Background: the central gear of a 9:1 planetary stage. It takes the motor's torque from an input shaft and shares it among three planets.

Requirements, measured forward from the input shaft's front face:
- Input shaft: steel, 30 mm outside, with a 12 mm bore 11.5 mm deep.
- Planets: 42 teeth, module 0.8, 20 degrees, profile shift -0.5, on a 21.6 mm radius, lying from 16.9 to 30.9 mm. The fixed ring round them has 96 teeth.
- The carrier's 26 mm bore ends at 33.5 mm.
- The planets are not perfectly placed; the gear should find its own centre among them.
- 6 N m peak, both directions, 3,000 rpm, in grease.
- Flanks cannot be finished after hardening.
- 3,000 a year.

For 9:1 with a fixed ring of 96, the sun needs 96 / 8 = 12 teeth. So few would be undercut, and a shift of +0.5 cures that; it also cancels the planets' -0.5, so the centre distance stays at 21.6 mm.

Each mesh carries 6,000 / (3 × 4.8) = 417 N, about 1,000 MPa on the flanks. That calls for a hard skin on a tough core: 16MnCr5, turned, hobbed and case hardened. Only the shank is ground.

The teeth hang on a 7 mm neck instead of having a bearing at the tip. The neck twists at 89 MPa, and about 100 N at the teeth bends it 0.012 mm, so it evens out part of the planets' error. Radii of 3 and 2 mm ease its ends.

The 12.025 mm shank is pressed in up to a 15 mm collar. With friction of 0.12 it holds about 50 N m. A 1 mm chamfer at the tip helps the teeth find their mesh.

The part in FreeCAD (millimetres):

```python
"""Sun pinion. z = 0 at its tip, and +Z runs back toward the input shaft, whose front face lies at z = 32."""

from math import acos, cos, degrees, pi, radians, sin, tan
import FreeCAD as App
import Part
from FreeCAD import Vector

LEAD = 0.5                      # lead-in chamfer
ROOT = -0.5                     # radius at the root of a turned shoulder
MOUNT_FACE = -133
MODULE, PRESSURE_ANGLE, SHIFT = 0.8, 20, 0.5
BACKLASH = 0.02     # in each mesh, finished and fitted; half of it comes off the thickness of this gear's teeth
SUN_TEETH = 12
SUN_TIP = MODULE * (SUN_TEETH + 2 + 2 * SHIFT)
RING_AT = 18
WINDOW_AT = RING_AT
CLAMP_AT = -41
INPUT_FRONT = -42
SHANK_D = 12
SHANK_TIGHT = 0.025
SUN_AT = MOUNT_FACE + WINDOW_AT
SUN_TO, SUN_NECK_D = 15.5, 7
SUN_COLLAR = CLAMP_AT + INPUT_FRONT - SUN_AT
SUN_L = SUN_COLLAR + 11
SUN_OUTSIDE = [(0, 0), (SUN_TIP, 0, 1), (SUN_TIP, SUN_TO), (SUN_NECK_D, SUN_TO + 4.5, -3), (SUN_NECK_D, SUN_COLLAR - 2, -2), (15, SUN_COLLAR - 2, 0.3), (15, SUN_COLLAR),
               (SHANK_D + SHANK_TIGHT, SUN_COLLAR, ROOT), (SHANK_D + SHANK_TIGHT, SUN_L, LEAD), (0, SUN_L)]


def polar(r, angle):
    return Vector(r * cos(radians(angle)), r * sin(radians(angle)), 0)


def contour(points):
    """A turned outline with its corners broken, as (point, centre) on the XZ plane; with a centre, an arc leads to the point."""
    at, out = [Vector(p[0] / 2, 0, p[1]) for p in points], []
    for k, point in enumerate(points):
        size = point[2] if len(point) > 2 else 0
        if not size:
            out.append((at[k], None))
            continue
        back, on = (at[k - 1] - at[k]).normalize(), (at[(k + 1) % len(at)] - at[k]).normalize()
        half = acos(back.dot(on)) / 2
        leg = size if size > 0 else -size / tan(half)
        out += [(at[k] + back * leg, None), (at[k] + on * leg, None if size > 0 else at[k] + (back + on).normalize() * (-size / sin(half)))]
    return out


def section(points):
    """The half section inside a closed turned outline, on the XZ plane."""
    path = contour(points)
    edges = []
    for (a, _), (b, centre) in zip(path, path[1:] + path[:1]):
        if centre is not None:
            middle = centre + ((a + b) * 0.5 - centre).normalize() * (a - centre).Length
            edges.append(Part.Arc(a, middle, b).toShape())
        elif (b - a).Length > 1e-6:
            edges.append(Part.LineSegment(a, b).toShape())
    return Part.Face(Part.Wire(edges))


def flanks(teeth, shift, low, high, thinner):
    """For each tooth, its two involute flanks from diameter low to high and back; the first tooth is centred on +X."""
    alpha, pitch_r = radians(PRESSURE_ANGLE), MODULE * teeth / 2
    base = pitch_r * cos(alpha)
    involute = lambda r: tan(acos(base / r)) - acos(base / r)
    half = (MODULE * (pi / 2 + 2 * shift * tan(alpha)) - thinner) / 2 / pitch_r + involute(pitch_r)
    start = max(low / 2, base)
    flank = [(r, degrees(half - involute(r))) for r in (start + (high / 2 - start) * f for f in (0, 0.22, 0.47, 0.73, 1))]
    flank = [(low / 2, flank[0][1])] * (low / 2 < base) + flank
    return [([polar(r, 360 * k / teeth - a) for r, a in flank], [polar(r, 360 * k / teeth + a) for r, a in flank[::-1]]) for k in range(teeth)]


def toothed(teeth):
    """The face inside a ring of flanks."""
    curves = [flank for tooth in teeth for flank in tooth]
    edges = []
    for flank, following in zip(curves, curves[1:] + curves[:1]):
        spline = Part.BSplineCurve()
        spline.interpolate(flank)
        edges.append(spline.toShape())
        edges.append(Part.LineSegment(flank[-1], following[0]).toShape())
    return Part.Face(Part.Wire(edges))


def root_diameter(teeth, shift):
    return MODULE * (teeth - 2.5 + 2 * shift)


# the seam of the turned blank lies in a tooth gap, so that it splits no tooth
sun = section(SUN_OUTSIDE).revolve(Vector(0, 0, 0), Vector(0, 0, 1), 360)
sun = sun.rotated(Vector(0, 0, 0), Vector(0, 0, 1), 180 / SUN_TEETH)

teeth = toothed(flanks(SUN_TEETH, SHIFT, root_diameter(SUN_TEETH, SHIFT), SUN_TIP + 0.1, BACKLASH / 2))
gaps = Part.makeCylinder(SUN_TIP, SUN_TO + 4).cut(teeth.extrude(Vector(0, 0, SUN_TO + 4)))
sun = sun.cut(gaps)

result = sun
Part.show(result)
```
